In a robot's arm this bracket joins the elbow's drive to the one that rolls the forearm. Datum: the elbow's axis, along y; x forward, z up, with the arm hanging.

- Both drives: a body of 55 mm passes through the bracket, and a flange of 70 mm bears on it, with six M3 threads on a 63 mm circle, at 30° and every 60°, counted from the vertical on the elbow drive and from x on the roll drive.
- Elbow drive: axis along y through the datum, flange face at y = -9, body from there to y = 25.
- Roll drive: axis upright at x = -16, y = 0, flange face at z = -127, body from there up to z = -93. Plugs need some room above.
- Shell round it: inside x = -62 to 30, |y| under 44, below z = -80.
- The shell's two halves pinch the bracket at x = -36 and 0, z = -62, with 2.9 mm screws.
- Load: 5 kg, 486 mm below the elbow, and the roll drive, wrist and hand themselves, about 3.3 kg at 270 mm; from any side with the forearm level.
- 40 a year.

The drives' axes stand at a right angle, so the bracket is two rings, each 7 mm thick, with a plate between them. The roll drive's body stands right in the plate's plane. A window of 74 × 40 mm lets it through and leaves room for its plugs, and only two legs, 6 mm wide, remain beside it.

Those legs are the weak place when the load pulls sideways. At mid-window it gives 49 N × 0.386 m + 32 N × 0.17 m = 24 N m. Legs as thin as the plate would see about 245 MPa. I make them 22 mm deep, which brings it to 24,000 / (2 × 6 × 22² / 6) = 25 MPa. The ribs run on along the plate's edges, well past the window, to z = -35.

It is milled from 7075: the roll ring from below, then the elbow's ring and the legs from both sides. Inside corners have 6.5 mm radius for a stout cutter. Two 3.4 mm holes pass the shell's screws.

The part in OpenSCAD (millimetres):

```openscad
// Forearm bracket. A ring for the elbow's drive, two legs, and a ring for the forearm's roll drive. The legs' ribs run on along the plate's edges, to take sideways bending past the window.

$fn = 96;
eps = 0.01;

ELBOW_AHEAD = 16;
FOREARM = 160;
LEAD_IN = 0.4;
ROOT = 6.5;  // inside corners of milled links

// The small drive
length = 28;
circle_d = 63;
bolt_clear = 3.4;
flange = 5;
ring = 7;
can = 55;
RING_ANGLES = [30, 90, 150, 210, 270, 330];
ELBOW_DRIVE_Y = -42;

seat_z = -length - flange;  // the face of the housing's flange that a link's ring bears on

FOREARM_RIB_Z = -35;  // where the forearm's ribs end, well past its window
FOREARM_SCREWS = [[-36, -62], [0, -62]];

near = ELBOW_DRIVE_Y - seat_z;
low = -FOREARM - seat_z;
x = -ELBOW_AHEAD;
far = near + ring;
high = low + ring;
end = FOREARM_RIB_Z;
window_top = -80;
window_middle = (high + window_top) / 2;

function turn(angle) = (angle % 360 + 360) % 360;

// The outline that runs anticlockwise round circles [u, v, r]: outside them, or inside where r is negative; r = 0 is a corner.
function belt(circles) =
    let (
        n = len(circles),
        normals = [
            for (k = [0:n - 1])
                let (a = circles[k], b = circles[(k + 1) % n], d = [b[0] - a[0], b[1] - a[1]])
                atan2(d[1], d[0]) - acos((a[2] - b[2]) / norm(d))
        ]
    )
    [
        for (k = [0:n - 1])
            let (
                c = circles[k],
                start = normals[(k + n - 1) % n],
                stop = normals[k],
                sweep = c[2] > 0 ? turn(stop - start) : -turn(start - stop),
                steps = c[2] == 0 ? 0 : max(1, ceil(abs(sweep) * $fn / 360))
            )
            for (i = [0:steps])
                let (angle = start + sweep * i / max(steps, 1))
                [c[0] + c[2] * cos(angle), c[1] + c[2] * sin(angle)]
    ];

// Extrudes a sketch of x and z from y = a to y = b.
module along_y(a, b) {
    translate([0, b, 0]) rotate([90, 0, 0]) linear_extrude(b - a) children();
}

module plate() {
    polygon(belt([[0, 0, 35.5], [x - 43, -80, 0], [x - 43, low, 0], [x + 43, low, 0], [x + 63, -45, -20]]));
}

// The window cuts the lower part of the gap between the ribs.
module ribs() {
    offset(r = 2.5) offset(delta = -2.5)
        offset(r = -ROOT) offset(delta = ROOT)
            polygon([
                [50, low], [50, end], [37, end], [37, window_middle],
                [-37, window_middle], [-37, -78], [-24, end], [-50, end], [-50, low]
            ]);
}

module window() {
    offset(r = ROOT) offset(delta = -ROOT)
        translate([x - 37, high]) square([74, window_top - high]);
}

// The bore and bolt holes of a link's ring, in the drive's coordinates.
module ring_holes() {
    translate([0, 0, seat_z]) {
        translate([0, 0, -ring - eps]) cylinder(h = ring + 2 * eps, d = can);
        translate([0, 0, -LEAD_IN])
            cylinder(h = LEAD_IN + eps, r1 = can / 2, r2 = can / 2 + LEAD_IN + eps);
        for (a = RING_ANGLES)
            rotate(a) translate([circle_d / 2, 0, -ring - eps])
                cylinder(h = ring + 2 * eps, d = bolt_clear);
    }
}

difference() {
    union() {
        along_y(near, far) plate();
        along_y(-11, 11) intersection() {
            plate();
            translate([x, 0]) ribs();
        }
        translate([x, 0, low]) linear_extrude(high - low) hull() {
            circle(35.5);
            square([86, 22], center = true);
        }
    }
    along_y(-11 - eps, 11 + eps) window();
    translate([0, ELBOW_DRIVE_Y, 0]) rotate([90, 0, 0]) rotate(-90) ring_holes();
    translate([-ELBOW_AHEAD, 0, -FOREARM]) rotate([180, 0, 0]) ring_holes();
    along_y(near - eps, far + eps)
        for (p = FOREARM_SCREWS) translate(p) circle(d = 3.4);
}
```
